Design the piece that the operator holds on the crank of a hand-operated vacuum valve.
- It stands on the flat end of the crank arm, a 14 mm round pad, 73 mm from the crank's axis.
- It turns on a steel shoulder screw fixed upright in that pad: shoulder 6 mm in diameter and 16 mm long, head 10 mm in diameter and 5 mm high.
- It must stay free to turn when the screw is tight, and the screw's head must not touch the hand.
- The operator wears gloves, and makes 17 turns for each stroke.
- Force at the hand is under 100 N in use, and 150 N in a hard pull.
- The valve's height limit leaves 88 mm above the arm.
- It stays on while the valve is baked at 250 °C.
- 600 are needed a year.

Baking at 250 °C with the grip in place rules out the usual plastic knob. A plain aluminium sleeve, turned from 6061-T6 bar and anodised, stands the heat and is quick to make at 600 a year.

The grip is 25 mm in diameter and 80 mm high, so that the whole gloved hand holds it; the 88 mm above the arm allows that. A grip flush with the arm's 14 mm pad and just high enough to cover the brief's screw, 22 mm, would take only a finger or two, and 17 turns at up to 100 N, or a pull of 150 N, need the whole hand.

The screw must grow with it, since 150 N at half that height puts 6 Nm on its thread: over 900 MPa in the M5 of the brief's screw, about 230 MPa in an M8. The arm's designer is therefore asked for a shoulder screw 10 mm in diameter and 70 mm long, with a head of 16 × 7 mm, and for a pad tapped M8, which leaves 3 mm of wall round the thread. The grip is drawn for that screw and doesn't suit the 6 mm one, so it can't be fitted until screw and pad are changed.

The 10.1 mm bore runs on the screw's 10 mm shoulder. A hard pull of 150 N over 10 × 69.7 mm is only 0.2 MPa, so no separate bush is needed.

From the top, a 16.5 mm counterbore goes down 10.3 mm. That leaves 69.7 mm of grip under the head, against a 70 mm shoulder. The screw therefore tightens on the arm, and the grip keeps 0.3 mm of end play. At 250 °C the aluminium grows 0.2 mm more than the steel, which still leaves 0.1 mm.

Shoulder and head together reach 77 mm, so the head lies 3 mm below the rim. The outside of 25 mm stands out 5.5 mm all round the arm's pad, and leaves a 4.25 mm wall round the head. Both outer edges are rounded to 1.5 mm for the glove.

CAD program (OpenSCAD, mm):

```openscad
// Grip.

$fn = 96;

grip_d = 25;
grip_h = 80;
grip_edge = 1.5;
axle_d = 10;  // the M8 shoulder screw asked for, not the brief's 6 x 16
axle_l = 70;
axle_head = 16;
eps = 0.01;

module grip_body() {
    rotate_extrude()
        intersection() {
            offset(r = grip_edge)
                offset(delta = -grip_edge)
                    translate([-grip_d / 2, 0])
                        square([grip_d, grip_h]);
            square([grip_d, grip_h]);
        }
}

module grip() {
    counterbore = grip_h - axle_l + 0.3;

    difference() {
        grip_body();
        translate([0, 0, -eps])
            cylinder(d = axle_d + 0.1, h = grip_h + 2 * eps);
        translate([0, 0, grip_h - counterbore])
            cylinder(d = axle_head + 0.5, h = counterbore + eps);
    }
}

grip();
```
